Design the cover and yoke of a 16 bar globe valve, 400 a year. Heights run from its lower face, which presses a 268 x 299 mm gasket in a recess 300 mm wide and 6 mm deep; twelve M20 bolts sit on a 350 mm circle. On the axis it holds a bush 75.9 mm across up to 51 mm, then 60 mm packing to 110.5 mm and a gland. Two M16 eye bolts, eyes 17 mm thick, hang on 16 mm pins 104 mm up, 64 mm to front and back. A stem nut, 69.9 mm across with an 84 x 10 mm collar below, stands from 292 to 371 mm; an 89 x 12 mm ring nut sits round its top end, level with it. An M12 set screw at 344 mm and an M8 grease nipple at 320 mm enter from behind. Between gland and nut a coupling slides from 171 to 289 mm; its ears reach 56 mm left and right, with 15 mm slots starting at 50.5 mm, and need guiding against 1,600 N each. The nut pushes up with 100 kN and down with 87 kN.

Packing box, nut seat and spigot must share one axis, so cover and yoke are a single steel sand casting, parted through the plane of the arms.

Each arm is 39 × 52 mm; half of 100 kN gives 25 MPa before bending. The window between them is 134 mm wide and 167 mm high, which clears the coupling's ears by 11 mm a side. Ribs 12 mm thick reach in to 52 mm from the axis, so the slots run on them with 1.5 mm of play. Their tight upper corners concentrate stress and are to be gauged.

The spigot is 299.7 mm across and 10 mm high, deeper than the recess, so the flanges never touch. The box has a 16 mm wall at its mouth, and gussets 16 mm thick tie it to the flange. The 118 mm boss is bored plain at 70 mm, with a pocket at each end for collar and ring nut. Pairs of drafted lugs carry the pins.

The model, in CadQuery:

```python
"""Bonnet."""

import math
import cadquery as cq

FLANGE_D = 405
FLANGE_T = 30
HUB_D = 310
BOLTS = 12
BONNET_CIRCLE = 350
BONNET_HOLE = 22
DRAFT = 2
FLANGE_DRAFT = 1.1
RECESS_D = 300
PLAY = 0.3  # on the diameter of what is only located
SPIGOT_H, CROWN_H, BOX_FLARE = 10, 2.5, 30
BONNET_FACE = SPIGOT_H + FLANGE_T
BOX_R, BOX_TOP, BOSS_R, BOSS_EDGE, YOKE_TOP = 46, 125, 59, 5, 371
WINDOW_HALF, WINDOW_TOP, WINDOW_R = 67, 292, 8
ARM_HALF, ARM_T, ARM_LOW, ARM_ROUND, SHOULDER_Z, ARM_EDGE, ARM_BLEND = 106, 52, 88, 36, 324, 4, 10
RIB_T, RIB_HALF, RIB_LOW, RIB_BLEND, GUSSET_HALF, GUSSET_T = 12, 52, 163, 3, 94, 16
SWING_Y, PIN_Z, LUG_X, LUG_T, LUG_H = 64, 104, 18, 15, 35
BOX_BORE = 60
BUSH_D = 76
BUSH_SEAT = 51
NUT_D = 70
NUT_COLLAR_D = 84
NUT_COLLAR_H = 10
NUT_POCKET_D = NUT_COLLAR_D + 1
NUT_H = YOKE_TOP - WINDOW_TOP
LOCK_D = 12
LOCK_Z = 52
GREASE_Z = 28
NIPPLE_D = 8
RING_NUT_D = 89
RING_NUT_H = 12
RING_NUT_ROOM = RING_NUT_D + 1
PIN_D = 16
PIN_L = 60
PIN_HOLE = 16.5


def drafted_disc(diameter, low, high):
    """A disc about z, from low to high at its ends and thicker at y = 0, so that it draws along y."""
    r = diameter / 2
    rise = r * math.tan(math.radians(FLANGE_DRAFT))
    return (
        cq.Workplane("YZ")
        .polyline([(-r - 1, low), (0, low - rise), (r + 1, low), (r + 1, high), (0, high + rise), (-r - 1, high)])
        .close()
        .extrude(diameter, both=True)
        .intersect(cq.Workplane("XY", origin=(0, 0, (low + high) / 2)).cylinder(high - low + 4 * rise, r))
    )


def blend(first, second, radius):
    """Two solids joined, with a fillet all along their seam."""
    shells = [body.val().Shells()[0] for body in (first, second)]

    def on_seam(edge):
        points = [cq.Vertex.makeVertex(*edge.positionAt(u).toTuple()) for u in (0.3, 0.6)]
        return all(point.distance(shell) < 0.01 for shell in shells for point in points)

    return first.union(second).edges().filter(on_seam).fillet(radius)


def drafted_loft(wire, depth, draft):
    """A wire in the parting, y = 0, lofted to depth on both sides; it narrows where draft is positive."""
    end = wire.offset2D(-depth * math.tan(math.radians(draft)), "intersection")[0]
    front, back = (
        cq.Workplane(obj=cq.Solid.makeLoft([wire, end.moved(cq.Location((0, y, 0)))]))
        for y in (-depth, depth)
    )
    return front.union(back)


def web(outline, thickness):
    """A drafted plate that lies in the parting, y = 0."""
    return drafted_loft(cq.Workplane("XZ").polyline(outline).close().val(), thickness / 2, DRAFT)


def yoke():
    """All of the bonnet that stands on its flange."""
    outline = (
        cq.Sketch()
        .polygon([
            (-ARM_HALF, ARM_LOW), (ARM_HALF, ARM_LOW), (ARM_HALF, SHOULDER_Z), (BOSS_R - 20, SHOULDER_Z + 24),
            (20 - BOSS_R, SHOULDER_Z + 24), (-ARM_HALF, SHOULDER_Z), (-ARM_HALF, ARM_LOW),
        ])
        .vertices("<X or >X")
        .fillet(ARM_ROUND)
        .reset()
    )
    frame = (
        cq.Workplane("XZ")
        .placeSketch(outline)
        .extrude(ARM_T / 2, both=True, taper=DRAFT)
        .faces("<Y or >Y")
        .edges()
        .fillet(ARM_EDGE)
    )
    column = (
        cq.Workplane("YZ")
        .moveTo(0, SPIGOT_H)
        .lineTo(GUSSET_HALF, SPIGOT_H)
        .lineTo(GUSSET_HALF, BONNET_FACE + 2)
        .lineTo(BOX_R + BOX_FLARE, BONNET_FACE + 2)
        .tangentArcPoint((BOX_R, BONNET_FACE + 2 + BOX_FLARE), relative=False)
        .lineTo(BOX_R, BOX_TOP + 20)
        .lineTo(BOSS_R, WINDOW_TOP - 20)
        .lineTo(BOSS_R, YOKE_TOP - BOSS_EDGE)
        .tangentArcPoint((BOSS_R - BOSS_EDGE, YOKE_TOP), relative=False)
        .lineTo(0, YOKE_TOP)
        .close()
        .revolve(360, (0, 0, 0), (0, 1, 0))
    )
    opening = (
        cq.Workplane("XZ", origin=(0, 0, (BOX_TOP + WINDOW_TOP) / 2))
        .rect(2 * WINDOW_HALF, WINDOW_TOP - BOX_TOP)
        .val()
    )
    window = drafted_loft(opening.fillet2D(WINDOW_R, opening.Vertices()), BOSS_R + 1, -DRAFT)
    arms = blend(frame, column, ARM_BLEND).cut(window)
    lugs = (
        cq.Workplane("XZ", origin=(0, -ARM_T / 2, 0))
        .center(LUG_X, PIN_Z)
        .rect(LUG_T, LUG_H)
        .extrude(SWING_Y + PIN_D - ARM_T / 2, taper=DRAFT)
        .faces("<Y")
        .edges("|X")
        .fillet(PIN_D - 1)
        .mirror("YZ", union=True)
        .mirror("XZ", union=True)
    )
    rib = web([(RIB_HALF, WINDOW_TOP + 10), (RIB_HALF, RIB_LOW + 6), (WINDOW_HALF + 10, RIB_LOW - 4), (WINDOW_HALF + 10, WINDOW_TOP + 10)], RIB_T)
    gussets = [(-GUSSET_HALF - 1, BONNET_FACE), (GUSSET_HALF + 1, BONNET_FACE), (GUSSET_HALF - 2, ARM_LOW + 20), (2 - GUSSET_HALF, ARM_LOW + 20)]
    return (
        blend(blend(arms, rib, RIB_BLEND), rib.rotate((0, 0, 0), (0, 0, 1), 180), RIB_BLEND)
        .union(web(gussets, GUSSET_T))
        .union(lugs)
        .union(drafted_disc(HUB_D, SPIGOT_H + 5, BONNET_FACE + CROWN_H))
    )


def bore(diameter, low, height):
    """A cylinder about z that stands on low."""
    return cq.Workplane("XY", origin=(0, 0, low)).circle(diameter / 2).extrude(height)


bonnet = (
    bore(RECESS_D - PLAY, 0, SPIGOT_H)
    .union(bore(FLANGE_D, SPIGOT_H, FLANGE_T))
    .cut(
        cq.Workplane("XY", origin=(0, 0, SPIGOT_H))
        .polarArray(BONNET_CIRCLE / 2, 180 / BOLTS, 360, BOLTS)
        .circle(BONNET_HOLE / 2)
        .extrude(FLANGE_T)
    )
    .union(yoke())
    .cut(bore(BUSH_D, 0, BUSH_SEAT))
    .cut(bore(BOX_BORE, 0, BOX_TOP + 1))
    .cut(bore(NUT_D, WINDOW_TOP, NUT_H))
    .cut(bore(NUT_POCKET_D, WINDOW_TOP, NUT_COLLAR_H))
    .cut(bore(RING_NUT_ROOM, YOKE_TOP - RING_NUT_H, RING_NUT_H))
)
for height, thread_d in ((LOCK_Z, LOCK_D), (GREASE_Z, NIPPLE_D)):
    bonnet = bonnet.cut(cq.Workplane("XZ", origin=(0, 0, WINDOW_TOP + height)).circle(thread_d / 2).extrude(-BOSS_R))
bonnet = bonnet.cut(
    cq.Workplane("YZ")
    .pushPoints([(-SWING_Y, PIN_Z), (SWING_Y, PIN_Z)])
    .circle(PIN_HOLE / 2)
    .extrude(PIN_L / 2, both=True)
)

result = bonnet
```
